- Holds the two main bearings of a small turntable in their housing from below. The table's weight hangs on it.
- Datum: table axis and the lower face of the bearings' outer rings; the mounting surface is 7.7 mm below.
- Outer rings: Ø52 outside, about Ø44.5 inside. They stand 0.3 mm proud of the housing.
- Housing: six M3 threads, evenly spaced on Ø59.
- A nut of Ø47.5 turns with the spindle inside it. Its locking screw stands out 0.25 mm, to 24 mm from the axis.
- Around it, a fixed foot plate has an opening of Ø70.
- Load: 42 N downward, payload included.
- Screw heads must stay clear of the mounting surface.
- Indoors, near grease; 150 a year.

Since the outer rings stand proud, a flat ring is enough: it meets them before it meets the housing, and the screws draw it tight across the 0.3 mm gap. I have it laser-cut from 3 mm stainless 304, which needs no coating.

The bore is Ø49. That leaves 0.75 mm to the turning nut and 0.5 mm to its locking screw, and overlaps the bearing rings by 1.5 mm, less their edge rounding. The outside is Ø69, half a millimetre clear of the foot plate all round, with 3.3 mm of metal outside the screw holes.

The load is only 42 / 6 = 7 N a screw. The thickness is there for stiffness: the screws pull 3.5 mm outside the bearings' edge, and a thin sheet would dish between them and grip the ring unevenly. With low button heads, ring and screws take 4.7 mm of the 7.7 mm below the bearings.

The model, in CadQuery:

```python
"""Clamp ring, drawn upside down: z = 0 is the face that meets the bearings, and z runs downward from it to the screw heads."""

import cadquery as cq

CLEARANCE = {2: 2.4, 2.5: 2.9, 3: 3.4, 4: 4.5, 5: 5.5, 6: 6.6}
LIP_D = 49
CLAMP_D = 69
CLAMP_T = 3
CLAMP_PCD = 59

ring = (
    cq.Workplane("XY")
    .circle(CLAMP_D / 2)
    .circle(LIP_D / 2)
    .extrude(CLAMP_T)
    .faces(">Z")
    .workplane(origin=(0, 0, CLAMP_T))
    .polarArray(CLAMP_PCD / 2, 0, 360, 6)
    .hole(CLEARANCE[3])
)

result = ring
```
